A motor crank with a throw of 33.5 mm opens and shuts an animatronic dinosaur's jaw through a rod, and this part turns the rod's stroke into the jaw's swing of 43.5 degrees. It is fixed to the jaw's hub, a steel sleeve 40 mm in outside diameter. At its other end it holds a pin with a root 15 mm in diameter and 10 mm long, on which the rod's ball joint runs. One stroke takes a second, and at the motor's current limit the rod pulls with 770 N. Six are made a year, and the frame round it is welded steel.

The swing fixes the reach. Half of 43.5 degrees from a 33.5 mm throw needs 33.5 / sin 21.75° = 90 mm between hub and pin.

It is laser cut from S235 plate, which welds to the hub. The plate is 10 mm thick, so the pin's root is held over its whole length. Strength does not decide it: across the hub's bore 770 N × 90 mm = 69 N m acts on what the bore leaves of the eye, which is 17 MPa.

The hub eye is 60 mm across with a 40.3 mm bore, so it slides over the sleeve and can be turned to its angle in the jig. The pin eye is 28 mm across, and its 15 mm hole is reamed, because that hole locates the pin before welding. Straight tangents join the two eyes.

The model, in CadQuery:

```python
"""Jaw lever."""

import math
import cadquery as cq


def polar(radius, degrees):
    return radius * math.cos(math.radians(degrees)), radius * math.sin(math.radians(degrees))


def lever(reach, thickness, hub, tip):
    """Two eyes, each (outside, bore), joined by their tangents; the tip lies along X."""
    slant = math.degrees(math.acos((hub[0] - tip[0]) / 2 / reach))
    (x0, y0), (x1, y1) = polar(hub[0] / 2, slant), polar(tip[0] / 2, slant)
    return (
        cq.Workplane("XY")
        .moveTo(x0, y0)
        .threePointArc((-hub[0] / 2, 0), (x0, -y0))
        .lineTo(reach + x1, -y1)
        .threePointArc((reach + tip[0] / 2, 0), (reach + x1, y1))
        .close()
        .moveTo(0, 0)
        .circle(hub[1] / 2)
        .moveTo(reach, 0)
        .circle(tip[1] / 2)
        .extrude(thickness)
    )


PLATE = 10
WELD_PLAY = 0.3
PIN_ROOT = 15  # the end of a crank pin that stands in its crank or lever

REACH = 90
JAW_HUB = 40

result = lever(REACH, PLATE, (60, JAW_HUB + WELD_PLAY), (28, PIN_ROOT))
```
